A hand-swung arm needs a hub between its bearing and its root. Datum: swing axis, z = 0 on the bearing's top, x along the arm.

- Bearing inner ring: bore 35, outside 63, 15 thick, eight M4 on a 45 mm circle from 22.5 degrees. The outer ring is level with it and stands still.
- Damper below: 8 mm square drive, from z = -23 to -33.3.
- Arm's underside at z = 23. Its hinge cheeks are held by M6 screws at x = -15 and 20, y = ±29.
- A 32 mm spring on a 35 mm shim stands at x = 22; the shim's underside is at z = 15.
- With the arm ahead, a 6 mm latch pin enters radially from -y at z = 7, to 37.5 mm from the axis, and must lock the arm there and at 90 degrees either side.
- A 6 mm dowel, 26 long, at z = 7 on +y, must reach 57 mm out.
- Moment 260 N m at worst. Five a year.

Everything here is arranged round one axis, so it's a turned part, finished on the mill. I take 7075 because the cheeks' screws hold in the hub's own threads.

The body is 86 mm across and 22 mm high. It sits on a 56 mm foot, 1 mm tall, which touches only the inner ring, and a stub locates it in the 35 mm bore. A 12 mm shaft runs down and ends in an 11 mm long square for the damper.

The M4 heads are sunk until 10 mm remains beneath them, so a 20 mm screw has 10 mm in the ring. At 260 N m the worst one carries 4 x 260 / (8 x 0.045) = 2.9 kN, or 330 MPa in its thread.

Three notches, 6.1 mm wide, run the whole height, so the pin finds them at any level. They go in to 33 mm from the axis, past the pin's tip. The dowel is pressed 12 mm deep, and the spring has a pocket 8 mm deep.

CAD program (build123d, mm):

```python
"""Hub."""

import functools
import math
from build123d import *

UP = (0, 0, 1)
FRONT = (1, 0, 0)
FAR = (0, 1, 0)
UNDER = (Align.CENTER, Align.CENTER, Align.MAX)
SIDES = (-1, 1)
CLEAR = {2.5: 2.9, 3: 3.4, 4: 4.5, 5: 5.5, 6: 6.6, 8: 9}
WALL = 3
TRAY_Z = 851
STAGE_Z, STAGE_T = TRAY_Z + WALL, 8
RAIL_SIZES = {12: dict(w=12, h=8, top=13, gap=3, block_w=27, block_l=34.7, along=15, across=20, pitch=25, sink=4.5),
              9: dict(w=9, h=6.5, top=10, gap=2, block_w=20, block_l=39.9, along=16, across=15, pitch=20, sink=3.5)}
STAGE_TOP = STAGE_Z + STAGE_T
X_PLATE_Z = STAGE_TOP + RAIL_SIZES[12]["top"]
X_PLATE_TOP = X_PLATE_Z + STAGE_T
Y_PLATE_Z = X_PLATE_TOP + RAIL_SIZES[12]["top"]
Y_PLATE_TOP = Y_PLATE_Z + STAGE_T
SLEW_BORE = 35
SLEW_B = 15
SLEW_INNER = 45
HUB_Z = Y_PLATE_TOP + SLEW_B
HUB_D = 86
HUB_FOOT_D = 56
HUB_SEAT = 10
INDEX_Z = 7
INDEX_DEEP = 10
DAMPER_SQUARE = 8
DAMPER_T = 10.3
STOP_PIN_D = 6
STOP_PIN_DEEP = 12
INDEX_PIN = 6
BEAM_Z = 942
CHEEK_BOLT_X = (-15, 20)
CHEEK_BOLT_Y = 29
SPRING_X = 22
SPRING_SHIM = (25, 35, 1)
HUB_POCKET = 8


def polar(r, angle, z=0.0):
    return (r * math.cos(math.radians(angle)), r * math.sin(math.radians(angle)), z)


def level(points, z):
    return [(p[0], p[1], z) for p in points]


def ring(d, count, start=0.0):
    return [polar(d / 2, start + k * 360 / count) for k in range(count)]


def seat(point, way=UP, along=None):
    """A place on a face: z points out of the face."""
    way, along = Vector(way).normalized(), Vector(along or (FRONT if abs(way[0]) < 0.9 else FAR))
    return Location(Plane(point, along - way * along.dot(way), way))


def drill(points, way, d, depth):
    with Locations(*[seat(p, way) for p in points]):
        Cylinder(d / 2, depth, align=UNDER, mode=Mode.SUBTRACT)


def counterbore(points, way, m, depth, sink):
    drill(points, way, CLEAR[m], depth)
    drill(points, way, {3: 6.5, 4: 7.5, 5: 10}[m], sink)


def outline(corners):
    """A face through corners (x, y) or (x, y, radius)."""
    with BuildSketch(mode=Mode.PRIVATE) as shape:
        with BuildLine():
            Polyline(*[c[:2] for c in corners], close=True)
        make_face()
        for x, y, r in (c for c in corners if len(c) > 2):
            fillet(shape.vertices().sort_by_distance((x, y, 0))[0], r)
    face = shape.face()
    return face if face.normal_at().Z > 0 else -face


CHEEK_BOLTS = [(x, s * CHEEK_BOLT_Y) for s in SIDES for x in CHEEK_BOLT_X]
HUB_H = BEAM_Z - HUB_Z
HUB_PROFILE = [(0, -33), (5.5, -33), (6, -32.5), (6, -8), (SLEW_BORE / 2 - 0.51, -8), (SLEW_BORE / 2 - 0.01, -7.5), (SLEW_BORE / 2 - 0.01, 0), (HUB_FOOT_D / 2, 0),
               (HUB_FOOT_D / 2, 1), (HUB_D / 2, 1), (HUB_D / 2, HUB_H - 0.5), (HUB_D / 2 - 0.5, HUB_H), (0, HUB_H)]


def turned(profile):
    revolve(Plane.XZ * outline(profile), Axis.Z)


@functools.cache
def make_hub():
    with BuildPart() as hub:
        turned(HUB_PROFILE)
        with BuildSketch():  # upright index notches: the pin finds them at any height
            with PolarLocations(HUB_D / 2, 3, 180, 270):
                SlotOverall(2 * INDEX_DEEP, INDEX_PIN + 0.1)
        extrude(amount=HUB_H, mode=Mode.SUBTRACT)
        with BuildSketch(Plane.XY.offset(-33)):  # a square for the damper
            Circle(8)
            Rectangle(DAMPER_SQUARE - 0.06, DAMPER_SQUARE - 0.06, mode=Mode.SUBTRACT)
        extrude(amount=DAMPER_T + 0.7, mode=Mode.SUBTRACT)
        counterbore(level(ring(SLEW_INNER, 8, 22.5), HUB_H), UP, 4, HUB_H, HUB_H - HUB_SEAT)
        drill(level(CHEEK_BOLTS, HUB_H), UP, 6, HUB_H)
        drill([(SPRING_X, 0, HUB_H)], UP, SPRING_SHIM[1] + 0.4, HUB_POCKET)
        drill([(0, HUB_D / 2, INDEX_Z)], FAR, STOP_PIN_D - 0.03, STOP_PIN_DEEP)  # undersize dowel reamer
    return hub.part


result = make_hub()
```
